A robot's harness rises through the middle of its first joint, where gears run in grease. A fixed tube has to keep the leads and the grease apart. Heights are from the top face of the base's deck.

- The deck is 20 mm thick, with a 52 H7 hole that holds the tube. The joint must not leak grease.
- Around the tube lie a still bore of 57 mm from 2 to 55 mm up, and a gear bore of 53 mm from 58 to 135 mm, which turns at up to 1,100 rpm.
- A 50 x 72 x 8 lip seal in the turret sits 136.5 to 144.5 mm up and turns round the tube at up to 180°/s. The turret is lowered over the tube with its seal in place.
- The tube must end above the turret's boss, which is 148 mm up.
- A bundle of leads 39.7 mm across passes through. Edge guards at both ends take 2 mm all round.
- 800 a year.

The bundle and its edge guards need 39.7 + 4 = 43.7 mm, so the bore is 44. The seal sets the outside at 50. That leaves a 3 mm wall, and 1.5 mm of air to the turning gear.

I turn it from drawn C45 tube and leave the drawn bore as it is, since only cables and the edge guards touch it. Two places are ground: the seal's track, and the lower end, which is 0.08 mm over the 52 mm hole. That press fit holds the tube and closes it against grease without a screw or an O-ring. Drawn C45 has only about 20 HRC, and a lip seal needs 45 under it or it wears a groove and leaks. The seal's track is therefore induction hardened to at least 45 HRC before it is ground, from 134 to 148 mm up and about 1 mm deep in the 3 mm wall.

A 55 mm collar, 4 mm high, stops the tube on the deck and still clears the 57 mm bore. Below it, 18 mm go into the deck.

The tube ends 153 mm up. Its last 5 mm taper by 1.8 mm on the radius, so the seal's lip slides on without folding when the turret comes down.

The part in CadQuery (millimetres):

```python
"""J1 cable tube. z = 0 is its lower end, 18 below the top face of the deck.
The seal's track, z = 152 to 166, is induction hardened to at least 45 HRC, about 1 deep, and then ground."""

import cadquery as cq

TUBE_PRESS = 0.08  # on the ground ends of the cable tubes
J1_SEAT_Z = 217
J1_TUBE_D, J1_TUBE_BORE, J1_TUBE_SEAT, J1_TUBE_TOP = 50, 44, 52, 370
EDGE_BREAK = 0.5
SEAL_CONE = (1.8, 5)  # DIN 3760, on the end of a shaft that goes through a seal: off the radius, and long

seat_r = (J1_TUBE_SEAT + TUBE_PRESS) / 2
flange_r = 55 / 2
tube_r = J1_TUBE_D / 2
bore_r = J1_TUBE_BORE / 2
top = J1_TUBE_TOP - J1_SEAT_Z + 18

# The outside and the bore as (radius, z) corners, with each sharp edge broken.
outside = [
    (seat_r - EDGE_BREAK, 0),
    (seat_r, EDGE_BREAK),
    (seat_r, 18),
    (flange_r - EDGE_BREAK, 18),
    (flange_r, 18 + EDGE_BREAK),
    (flange_r, 22 - EDGE_BREAK),
    (flange_r - EDGE_BREAK, 22),
    (tube_r, 22),
    (tube_r, top - SEAL_CONE[1]),
    (tube_r - SEAL_CONE[0], top),
]
bore = [
    (bore_r + EDGE_BREAK, top),
    (bore_r, top - EDGE_BREAK),
    (bore_r, EDGE_BREAK),
    (bore_r + EDGE_BREAK, 0),
]

result = (
    cq.Workplane("XZ")
    .polyline(outside + bore)
    .close()
    .revolve(360, (0, 0, 0), (0, 1, 0))
)
```
